A tail fin for a toy jet that flies on rotors; two per craft, 200,000 a year. It steers nothing and is there for the look, but takes the first blow when the craft lands upside down.

- Seat: a level foam pad 7.4 mm wide and 34.2 mm long, 36.4 mm above the floor. Datum: the pad's centre.
- In the pad, on the same centre, is a pocket 3.4 x 24 mm and 2.6 mm deep.
- A rotor duct of 34 mm radius has its axis 39 mm inboard of the datum and 1 mm aft of it. Nothing may overhang it.
- The craft may be 75 mm high at most.
- The craft weighs 67 g, and mass is short.
- The maker has no steam plant.

A fin that gets landed on should give and spring back, and it must weigh next to nothing. Foam does both. It rises from a weighed charge in a closed mould, which needs no steam.

The root is 7.2 mm thick and 34 mm long, so it nearly fills the pad and still clears the duct by more than 1 mm. The flanks taper toward 3.6 mm at the tip. That puts the thickness where the bending is greatest, and lets the fin leave a mould that parts at the root. The leading edge sweeps back by about 32° for the fighter's look. With its corners rounded the fin stands 28.4 mm tall, which puts the tip 65 mm above the floor.

A tenon 2.5 mm deep fits the pocket. It sets the fin's place and angle while the glue dries, and its end is chamfered to find the pocket.

The part in CadQuery (millimetres):

```python
"""Fin. The origin lies level with the top of the pad, 57 mm ahead of the datum; y points aft and z up."""

import cadquery as cq

DRAFT = 1  # degrees, on moulded walls
FIN_SIDE = [(40, 0), (55, 24.2), (70, 29.4), (74, 0)]  # y, height
FIN_ROOT_T = 7.2
FIN_TIP_T = 3.6
FIN_CORNER_R = 3
FIN_EDGE_R = 1.2
TENON_T, TENON_L, TENON_DEPTH, TENON_Y = 3.4, 24, 2.5, 57


def both_sides(half):
    """A closed outline from its right half."""
    return [*half, *[(-x, y) for x, y in reversed(half)]]


height = max(z for _, z in FIN_SIDE)
section = (
    cq.Workplane("XZ")
    .polyline(both_sides([(FIN_ROOT_T / 2, 0), (FIN_TIP_T / 2, height)]))
    .close()
    .extrude(100, both=True)
)
fin = (
    cq.Workplane("YZ")
    .polyline(FIN_SIDE)
    .close()
    .extrude(FIN_ROOT_T, both=True)
    .edges("|X")
    .filter(lambda e: e.Center().z > 1)
    .fillet(FIN_CORNER_R)
    .intersect(section)
)
fin = fin.faces("<X or >X").edges().filter(lambda e: e.Center().z > 1).fillet(FIN_EDGE_R)

tenon = (
    cq.Workplane("XY", origin=(0, TENON_Y, 0))
    .placeSketch(cq.Sketch().rect(TENON_T, TENON_L).vertices().fillet(1))
    .extrude(-TENON_DEPTH, taper=DRAFT)
)
fin = fin.union(tenon).faces("<Z").edges().chamfer(0.4)

result = fin
```
